Two motors in each painting arm drive through a toothed belt, and their pulleys have a flange on the inner side only. We need the piece that closes the outer side: it keeps the belt on and the pulley on its shaft.

Taking the pulley's outer end as datum: the toothed part is 49.8 mm across, the belt's back runs at 53.2 mm, and the bore is 14 mm. The keyed shaft ends 2.5 mm inside the bore and has an M5 thread, 14 mm deep. There are 4 mm of room beyond the datum. It turns at up to 4,830 rpm, inside a closed housing. The side push of the belt is small. We need 400 a year.

With only 4 mm of room, the cap is a thin disc with a sunk screw. It is turned from 6061-T6 bar in one simple section.

The disc is 54.8 mm across, so it stands 0.8 mm above the belt's back all round, and 1.5 mm thick. A spigot of 13.9 mm centres it in the 14 mm bore, which matters at 4,830 rpm. The spigot is 2 mm long and ends 0.5 mm short of the shaft. The screw therefore presses on the pulley and draws it home, and does not bottom on the shaft.

The countersink for an M5 head is 11.4 mm wide and about 3 mm deep, more than the disc's thickness. It runs on into the spigot, which gives the head its seat and leaves the outside flat. An M5 × 16 screw then has 12 mm in the shaft.

CAD program (build123d, mm):

```python
"""Large pulley cap."""

import math
from typing import NamedTuple
from build123d import *

CLEAR = {2.5: 2.9, 3: 3.4, 4: 4.5, 5: 5.5, 10: 11}
SUNK_HEAD = 2.24  # ISO 10642, times the thread


class Motor(NamedTuple):
    """AC servo with brake and encoder; z = 0 is the flange face, the shaft points to +z."""
    square: float
    pilot: float
    pcd: float
    screw: float
    flange: float
    shaft: float
    reach: float
    shoulder: float
    key: float
    end_screw: float
    stator: float
    brake: float
    encoder: float
    socket: float
    pilot_height: float
    seal: tuple = ()  # the maker's oil seal on the shaft's journal: bore, outside, width

    @property
    def length(self):
        return self.stator + self.brake + self.encoder


M400 = Motor(60, 50, 70, 5, 7, 14, 30, 4, 5, 5, 73, 34, 23, 8, 3, (17, 30, 5))


class Belt(NamedTuple):
    """HTD 5M drive, 1:1."""
    teeth: int
    width: float
    centres: float

    @property
    def d(self):
        return round(self.teeth * BELT_PITCH / math.pi - 2 * PITCH_LINE, 2)

    @property
    def face(self):
        return self.width + 2

    @property
    def track(self):
        """Between the flanges of the motor's pulley, which keep the belt off the reducer's screw heads."""
        return self.width + 1


BELT_PITCH = 5
PITCH_LINE = 0.57
B1 = Belt(32, 9, 65)
PULLEY_FLANGE = 1.5
PULLEY_RIM = 2.5
CAP_SPIGOT = 2


def revolved(section):
    """Adds the solid of revolution about Z of a half section (radius, z)."""
    with BuildSketch(Plane.XZ) as half:
        Polygon(*section, align=None)
    revolve(half.sketch, Axis.Z)


def tube_section(*steps):
    """A half section from (diameter, z, chamfer) corners."""
    points = [Vector(d / 2, z) for d, z, *_ in steps]
    out = []
    for step, before, here, after in zip(steps, points[-1:] + points, points, points[1:] + points[:1]):
        c = step[2] if len(step) > 2 else 0
        out += [here + (p - here).normalized() * c for p in (before, after)] if c else [here]
    return [(round(p.X, 3), round(p.Y, 3)) for p in out]


def pulley_cap_section(m, belt):
    head, hole, rim = SUNK_HEAD * m.end_screw + 0.2, CLEAR[m.end_screw], belt.d + 2 * PULLEY_RIM
    return tube_section((hole, -CAP_SPIGOT), (m.shaft - 0.1, -CAP_SPIGOT, 0.3), (m.shaft - 0.1, 0), (rim, 0), (rim, PULLEY_FLANGE), (head, PULLEY_FLANGE), (hole, PULLEY_FLANGE - (head - hole) / 2))


with BuildPart() as part:
    revolved(pulley_cap_section(M400, B1))

result = part.part
```
